The battery of a tow tractor is reached through an opening in its flat plastic deck, 800 mm long and 550 wide, and this panel covers it. From the opening's centre, with x forward, the flat of the deck ends at x = −455 and y = ±400, with rear corners of radius 90; a tower wall stands at x = 455. Four steel stiffeners, 58 wide and 506 long, lie across its underside at x = ±120 and ±355. One hand-operated M8 clamp passes through at x = 315, y = 295, where an M8 nut welded on top round the hole keeps its stud captive; a hook joined to the underside at x = 0, y = −270 holds the other side. People put boxes of up to 50 kg on it and take it off by hand. Its edges are touched daily, indoors; 120 are made a year.

A flat panel with stiffeners already below needs no folds of its own. I cut it by laser from 2 mm DC01; at 880 × 770 mm it weighs about 10.6 kg, or 15 with stiffeners, hook and clamp, which one person can lift.

It overlaps the opening by 35 mm in front, 45 behind and 110 at the sides, so one side has room for the clamp's 9 mm hole outside the opening. It stops 10 mm inside the flat at the rear, 15 at the sides and 20 from the tower. The 80 mm rear corners follow the deck's; the front ones are 10.

Between stiffeners at most 182 mm are free. A 50 kg box on a strip 300 mm wide gives 490 × 0.182 / 8 = 11 N m over 200 mm³, or 56 MPa.

The outline is rounded to 0.25 mm on both faces for the hands. The stiffeners, the hook and the clamp's nut are welded on before coating.

CAD program (build123d, mm):

```python
"""Deck lid. The origin lies on its underside, 165 mm behind the opening's centre."""

from build123d import *

SHEET = 2
EDGE_BREAK = 0.25  # radius or chamfer on the cut edges that a hand meets, where a piece is too large to tumble
DECK_LID_X, DECK_LID_Y = (-280, 600), 385
LEVER_X = 480
FRAME_Y = 310
TUBE = 30
TUBE_Y = FRAME_Y - TUBE / 2
CLEAR = {3: 3.4, 4: 4.5, 5: 5.5, 6: 6.6, 8: 9, 10: 11, 12: 13.5}
UP = (0, 0, 1)
DOWN = (0, 0, -1)
BASE = (Align.CENTER, Align.CENTER, Align.MIN)
CUT = Mode.SUBTRACT


def boss(d, points, length, way=UP, mode=Mode.ADD):
    with Locations(*[Plane(p, z_dir=way).location for p in points]):
        Cylinder(d / 2, length, align=BASE, mode=mode)


def drill(d, points, depth, way=DOWN):
    boss(d, points, depth, way, CUT)


def break_outline(plate):
    """Rounds every edge of a flat plate's two faces."""
    fillet(plate.faces().filter_by(Axis.Z).edges(), EDGE_BREAK)


def rounded(points):
    """An outline from corners (x, y, radius)."""
    with BuildSketch() as outline:
        Polygon(*[p[:2] for p in points], align=None)
        for x, y, radius in points:
            if radius:
                fillet(outline.vertices().sort_by_distance((x, y, 0))[0], radius)
    face = outline.sketch.face()
    return face if face.normal_at().Z > 0 else -face


def plan(rear, front, half, rear_r, front_r, grow=0):
    """An outline seen from above, with round corners."""
    rear, front, half = rear - grow, front + grow, half + grow
    return rounded([(rear, -half, rear_r and rear_r + grow), (front, -half, front_r + grow), (front, half, front_r + grow), (rear, half, rear_r and rear_r + grow)])


broken = True

with BuildPart() as lid:
    extrude(plan(*DECK_LID_X, DECK_LID_Y, 80, 10), SHEET)
    if broken:
        break_outline(lid)
    drill(CLEAR[8], [(LEVER_X, TUBE_Y, SHEET)], SHEET)

result = lid.part
```
